This is the housing of an 80 mm chassis fan: it guides the air and carries the motor. Heights z run from the outlet face; angles are anticlockwise seen from the inlet.

- Envelope 80 x 80 x 25 mm; four M4 holes on a 71.5 mm square.
- Impeller: 75 mm across, seven blades, z = 5.5 to 24; it can move 0.4 mm toward the outlet.
- Brass bearing tube on the axis: 10.6 mm across from z = 0.3 to 9.5, grooved to 10 mm at z = 2.5 to 3.8.
- Circuit board: underside at z = 4, bore 15.2 mm, with a notch 2 mm wide to radius 9 at 60°, which must set its angle.
- Four 1.3 mm leads leave the board at 60° and pass either flange. A 1.8 x 0.8 mm cable tie holds them.
- Label: 29 mm, over the tube.
- Load: 30 N on the tube toward the outlet.
- Air to 70 °C; 200,000 a year; two mould slides at most.

The frame is PBT-GF30 V0, injection moulded round the tube. Two slides form the waist between the flanges.

The throat is 76.6 mm across at z = 5.5, which leaves 0.8 mm at the blade tips. It opens with 0.7° of draft and flares at both ends as far as the square allows.

Four curved struts carry the base. They are 3.6 mm high, so the blades clear them by 1.5 mm even when pushed. Each takes 7.5 N over about 31 mm: 7.5 · 31 / 8 = 29 MPa, well inside the plastic's strength. Four don't line up with seven blades.

A ribbed boss grips 5.7 mm of the tube and fills its groove. A 1.6 mm lug on the boss enters the board's notch.

The leads lie in a 2.1 mm deep channel, tied to a bridge between two windows, and leave by a hooked slot in the outlet flange; the inlet flange has one too. The label's recess is 0.3 mm deep. Pockets 2.5 mm deep core the inlet corners.

CAD program (build123d, mm):

```python
"""Frame."""

from math import cos, radians, sin, tan
from build123d import *

SIDE, DEPTH, CORNER_R, EDGE_R, FLANGE = 80, 25, 4.25, 0.4, 4
HOLE_PITCH, HOLE_D = 71.5, 4.4  # fan 80 mounting face
THROAT_R, MOUTH_R, FLAT, FLARE, WAIST_R = 38.3, 42.5, 38.7, 5.5, 41.3
DRAFT, SHUT_OFF = 0.7, 3.5  # degrees: on walls, and where mould steel meets steel
RIB, POCKET_R, POCKET_DEPTH = 1.5, 44.3, 2.5  # corner pockets of the inlet flange
BASE_R, BASE_WALL, STRUT_H = 17.5, 1.8, 3.6
STRUT_CENTRE, STRUT_R, STRUT_W = (32.3, -9.5), 48, 4.4
STRUT_BLENDS = [(8, 1.2), (45, 12)]  # angle on the base and radius, on a strut's hollow side and on its back
MARK_D, MARK_DEPTH, WELL_DEPTH = 2.4, 0.3, 1
MARK_AT, WELL_AT, INLET_MARK_AT, TRAY_MARK_AT = (36.5, 30.5), (36.7, -27.3), (31, 34.5), (-2.2, -3.8)
FLAT_STEP, ARROW_L, ARROW_DEPTH = 0.2, 3.5, 0.3  # the waist's flats lie under the flanges' edges
FLOW_ARROW_AT, TURN_ARROW_AT = (-3, 8), (2.5, 8)  # x and z on the top flat
RIM_R, BOSS_R, BOSS_TOP = 15.5, 7.2, 6  # inside the base: its rim and the tube's boss
BASE_RIBS, BASE_RIB_W, BASE_RIB_TOP = 5, 1.1, 3  # from boss to rim
LUG_W = 1.6
LUG_R = 8.8
LEAD_ANGLE = 60
LEAD_SLOT = [(26.3, 41), (26.3, 38.5), (30.5, 38.5), (28.4, 35.2), (23.3, 36.9), (23.9, 38.5), (24.8, 38.5), (24.8, 41)]
CHANNEL = Pos(23.8, 34.7) * Rot(0, 0, 64)  # under the middle of the cable tie, x along the leads
CHANNEL_L, CHANNEL_W, CHANNEL_DEPTH = 5, 5.5, 2.1
TRAY_W = (7.6, 11)  # the channel's block, at its inner end and at the flange
NOTCH_W = 7  # where the leads leave the base
TIE_W, TIE_T, TIE_PLAY, BRIDGE_W = 1.8, 0.8, 0.3, 7.4  # the tie draws the leads onto a bridge between two windows
TIE_HEAD = (3.4, 3.4, 2.7)
LABEL_D = 29
LABEL_DEPTH = 0.3
HUB_TOP = 24
HUB_WALL = 1.2
TUBE_FOOT_D = 10.6
TUBE_D = 9.5
TUBE_CHAMFER = 0.3
TUBE_GROOVE_D, TUBE_GROOVE = 10, (2.5, 3.8)
BAND_D, BAND_H = 9.65, 2  # knurled; it grips the stator between the bearings, where the tube's wall is thick
END_PLAY = 0.4  # a push on the hub lands the cup on the tube's end before anything else meets
STACK_Z = 9.5
CUP_T = 1.4
CUP_TOP = HUB_TOP - HUB_WALL
TUBE_TOP = CUP_TOP - CUP_T - END_PLAY
UP = (Align.CENTER, Align.CENTER, Align.MIN)


def slope(degrees):
    return tan(radians(degrees))


def polar(r, degrees, z=0):
    return Vector(r * cos(radians(degrees)), r * sin(radians(degrees)), z)


def turned(*points, blend=0):
    """The solid of revolution of an outline of (r, z) points, its corners rounded by blend."""
    with BuildPart() as part:
        with BuildSketch(Plane.XZ) as outline:
            Polygon(*points, align=None)
            if blend:
                fillet(outline.vertices(), blend)
        revolve()
    return part.part


def waist_room():
    """What lies between the flanges: the room round the waist and its flats, and a pocket for the cable tie."""
    flat, inner = SIDE / 2 - FLAT_STEP, FLANGE - (SIDE - FLAT) * slope(1.5)
    corner = flat - flat * slope(DRAFT)
    both = lambda *half: [*half, *[(r, DEPTH - z) for r, z in reversed(half)]]
    with BuildPart() as waist:
        with BuildSketch(Plane.XZ) as section:
            Polygon(*both((0, FLANGE - 1), (WAIST_R + 1.8, FLANGE - 1), (WAIST_R, FLANGE + 2)), align=None)
            fillet(section.vertices().group_by(Axis.X)[1], 0.6)
        revolve()
        with BuildSketch():
            Polygon((flat, 0), (corner, flat), (-corner, flat), (-flat, 0), (-corner, -flat), (corner, -flat), align=None)
        extrude(amount=DEPTH, mode=Mode.INTERSECT)
    with BuildPart() as part:
        add(turned(*both((FLAT, FLANGE), (SIDE, inner))))
        add(waist.part, mode=Mode.SUBTRACT)
        a, b = [(CHANNEL * Pos(x, y)).position for x, y in ((-2.2, -6.5), (-1.3, 5.2))]
        with BuildSketch(Plane.XY.offset(FLANGE)):
            Polygon(a, (a.X + 0.5, SIDE / 2), (b.X - 0.5, SIDE / 2), b, align=None)
        extrude(amount=TIE_HEAD[2] + TIE_PLAY)
    return part.part


def arrows():
    """The air's way and the impeller's, sunk into the top flat."""
    tip, head, stem = ARROW_L / 2, 1.2, 0.45
    with BuildSketch() as arrow:
        Polygon((tip, 0), (0, head), (0, stem), (-tip, stem), (-tip, -stem), (0, -stem), (0, -head), align=None)
    with BuildPart() as part:
        with BuildSketch(Plane.XZ.offset(FLAT_STEP - SIDE / 2)):
            with Locations(Location(FLOW_ARROW_AT, -90), Location(TURN_ARROW_AT, 180)):
                add(arrow.sketch)
        extrude(amount=ARROW_DEPTH)
    return part.part


def spool():
    """The frame's outside: two square flanges and the waist between them."""
    with BuildPart() as part:
        with BuildSketch(Plane.XY.offset(DEPTH / 2)):
            side = SIDE + (DEPTH - 2 * FLANGE) * slope(DRAFT)
            RectangleRounded(side, side, CORNER_R)
        extrude(amount=DEPTH / 2, both=True, taper=DRAFT)
        ends = part.faces().sort_by(Axis.Z)
        fillet(ends[0].edges() + ends[-1].edges(), EDGE_R)
        add(waist_room(), mode=Mode.SUBTRACT)
        add(arrows(), mode=Mode.SUBTRACT)
    return part.part


def strut_room():
    """The cone inside the outlet's flare; the struts taper toward the impeller within it."""
    return turned((0, 0), (THROAT_R - FLARE * slope(SHUT_OFF), 0), (THROAT_R, FLARE), (0, FLARE))


def lead_channel():
    """The groove that takes the leads from the throat to their slot."""
    with BuildPart() as part:
        with BuildSketch(Plane(CHANNEL)):
            with Locations((-CHANNEL_L - 0.3, 0)):
                Rectangle(CHANNEL_L + 3, CHANNEL_W + 0.3, align=(Align.MIN, Align.CENTER))
        extrude(amount=CHANNEL_DEPTH, taper=SHUT_OFF)
    return part.part


def throat():
    """The air way: narrowest at the blades' trailing edges, flared at both ends as far as the square allows."""
    top_r = THROAT_R + (DEPTH - 2 * FLARE) * slope(DRAFT)
    with BuildPart() as part:
        with BuildSketch(Plane.XZ) as section:
            Polygon((0, 0), (MOUTH_R, 0), (THROAT_R, FLARE), (top_r, DEPTH - FLARE), (MOUTH_R, DEPTH), (0, DEPTH), align=None)
            fillet(section.vertices().sort_by_distance((top_r, DEPTH - FLARE))[0], 5)
        revolve()
        with BuildSketch(Plane.XY.offset(FLARE)):
            Rectangle(2 * FLAT, 2 * FLAT)
        extrude(amount=DEPTH, taper=-DRAFT, both=True, mode=Mode.INTERSECT)
    return part.part


def spider():
    """The outline of the motor base with its four curved struts."""
    wall = (FLAT + SIDE / 2) / 2
    with BuildSketch() as strut:
        with Locations(STRUT_CENTRE):
            Circle(STRUT_R + STRUT_W / 2)
            Circle(STRUT_R - STRUT_W / 2, mode=Mode.SUBTRACT)
        Polygon((0, 0), (-20, 3), (-20, wall), (23, wall), (23, 36), align=None, mode=Mode.INTERSECT)
    with BuildSketch() as sketch:
        Circle(BASE_R)
        with PolarLocations(0, 4):
            add(strut.sketch)
        for angle, radius in STRUT_BLENDS:
            fillet([sketch.vertices().sort_by_distance(polar(BASE_R, angle + 90 * k))[0] for k in range(4)], radius)
    return sketch.sketch


def tray():
    """The outline of the block that holds the lead channel."""
    inner, outer = TRAY_W[0] / 2, TRAY_W[1] / 2
    with BuildSketch(Plane(CHANNEL)) as sketch:
        Polygon((-CHANNEL_L, -inner), (0.5, -outer), (0.5, outer), (-CHANNEL_L, inner), align=None)
    return sketch.sketch


def motor_base():
    with BuildPart() as base:
        extrude(spider(), STRUT_H, taper=5)
        fillet(base.edges().group_by(Axis.Z)[-1], 1)
        extrude(tray(), STRUT_H, taper=5)
        add(strut_room(), mode=Mode.INTERSECT)
        Cylinder(BOSS_R + 0.1, BOSS_TOP, align=UP)
        add(turned((BOSS_R, BASE_WALL), (RIM_R, BASE_WALL), (RIM_R + 0.2, DEPTH / 2), (BOSS_R - 0.2, DEPTH / 2), blend=0.5), mode=Mode.SUBTRACT)
        with BuildSketch(Plane.XY.offset(BASE_WALL)), PolarLocations((BOSS_R + RIM_R) / 2, BASE_RIBS, LEAD_ANGLE + 180):
            Rectangle(RIM_R - BOSS_R + 1, BASE_RIB_W)
        extrude(amount=BASE_RIB_TOP - BASE_WALL, taper=2)
        with BuildSketch(Plane.XY.offset(BASE_WALL)), PolarLocations(BOSS_R, 1, LEAD_ANGLE):
            SlotOverall(2 * (LUG_R - BOSS_R), LUG_W)
        extrude(amount=BOSS_TOP - BASE_WALL, taper=DRAFT)
        with BuildSketch(Plane.XY.offset(BASE_WALL)), PolarLocations(RIM_R + 1, 1, LEAD_ANGLE):
            Rectangle(5, NOTCH_W)
        extrude(amount=STRUT_H, taper=-2, mode=Mode.SUBTRACT)
        Cylinder(LABEL_D / 2 + 0.3, LABEL_DEPTH, align=UP, mode=Mode.SUBTRACT)
        add(tube_envelope(), mode=Mode.SUBTRACT)
    return base.part


def corner_pockets():
    """What cores the inlet flange, leaving a rim, a boss and a diagonal rib; it stays solid round the lead slot."""
    with BuildSketch(Plane.XY.offset(DEPTH)) as sketch:
        Rectangle(SIDE - 2 * RIB, SIDE - 2 * RIB)
        Circle(POCKET_R, mode=Mode.SUBTRACT)
        with GridLocations(HOLE_PITCH, HOLE_PITCH, 2, 2):
            Circle(HOLE_D / 2 + RIB, mode=Mode.SUBTRACT)
        with PolarLocations(0, 2, 45, 180):
            Rectangle(2 * SIDE, RIB, mode=Mode.SUBTRACT)
        Polygon((0, 0), (SIDE, SIDE), (0, SIDE), align=None, mode=Mode.SUBTRACT)
        fillet(sketch.vertices(), 0.4)
    return sketch.sketch.faces().filter_by(lambda face: face.area > 10)


def tube_envelope():
    """The tube's outside: a grooved foot in the base, a shoulder under the stator, and the band that the stator is pressed on."""
    foot, band, pilot, groove, c = TUBE_FOOT_D / 2, BAND_D / 2, TUBE_D / 2, TUBE_GROOVE_D / 2, TUBE_CHAMFER
    return turned((0, LABEL_DEPTH), (foot, LABEL_DEPTH), (foot, TUBE_GROOVE[0]), (groove, TUBE_GROOVE[0]), (groove, TUBE_GROOVE[1]), (foot, TUBE_GROOVE[1]),
                  (foot, STACK_Z), (band, STACK_Z), (band, STACK_Z + BAND_H - c), (pilot, STACK_Z + BAND_H), (pilot, TUBE_TOP - c), (pilot - c / 2, TUBE_TOP), (0, TUBE_TOP))


with BuildPart() as webs:  # they carry the struts and the tray across the flare
    extrude(spider(), FLARE, taper=-1)
    extrude(tray(), FLARE, taper=-1)
    add(strut_room(), mode=Mode.SUBTRACT)
    add(throat(), mode=Mode.INTERSECT)
with BuildPart() as frame:
    add(spool())
    add(throat(), mode=Mode.SUBTRACT)
    add(webs.part)
    add(motor_base())
    extrude(corner_pockets(), -POCKET_DEPTH, taper=1, mode=Mode.SUBTRACT)
    for face in (Plane.XY.reverse(), Plane.XY.offset(DEPTH)):
        with Locations(face), GridLocations(HOLE_PITCH, HOLE_PITCH, 2, 2):
            add(turned((0, 0), (HOLE_D / 2 + 0.3, 0), (HOLE_D / 2, -0.3), (HOLE_D / 2 - 0.05, -FLANGE), (0, -FLANGE)), mode=Mode.SUBTRACT)
    for z, way in ((FLANGE, -1), (DEPTH - FLANGE, 1)):
        with BuildSketch(Plane.XY.offset(z)):
            Polygon(*LEAD_SLOT, align=None)
        extrude(amount=way * FLANGE, taper=-DRAFT, mode=Mode.SUBTRACT)
    add(lead_channel(), mode=Mode.SUBTRACT)
    with Locations(CHANNEL):  # the cable tie's groove, and a window each side of the bridge
        window = TIE_T + TIE_PLAY
        Box(TIE_W + TIE_PLAY, BRIDGE_W + 2 * window, CHANNEL_DEPTH, align=UP, mode=Mode.SUBTRACT)
        with GridLocations(0, BRIDGE_W + window, 1, 2):
            Box(TIE_W + TIE_PLAY, window, FLANGE, align=UP, mode=Mode.SUBTRACT)
    with PolarLocations(0, 4), Locations(MARK_AT):  # ejector marks
        Cylinder(MARK_D / 2, 2 * MARK_DEPTH, mode=Mode.SUBTRACT)
    with Locations((*INLET_MARK_AT, DEPTH)):
        Cylinder(MARK_D / 2, 2 * MARK_DEPTH, mode=Mode.SUBTRACT)
    with Locations(CHANNEL * Pos(TRAY_MARK_AT)):
        Cylinder(MARK_D / 4, 2 * MARK_DEPTH, mode=Mode.SUBTRACT)
    with PolarLocations(0, 2), Locations(WELL_AT):
        Cylinder(MARK_D / 2, WELL_DEPTH, align=UP, mode=Mode.SUBTRACT)

result = frame.part
```
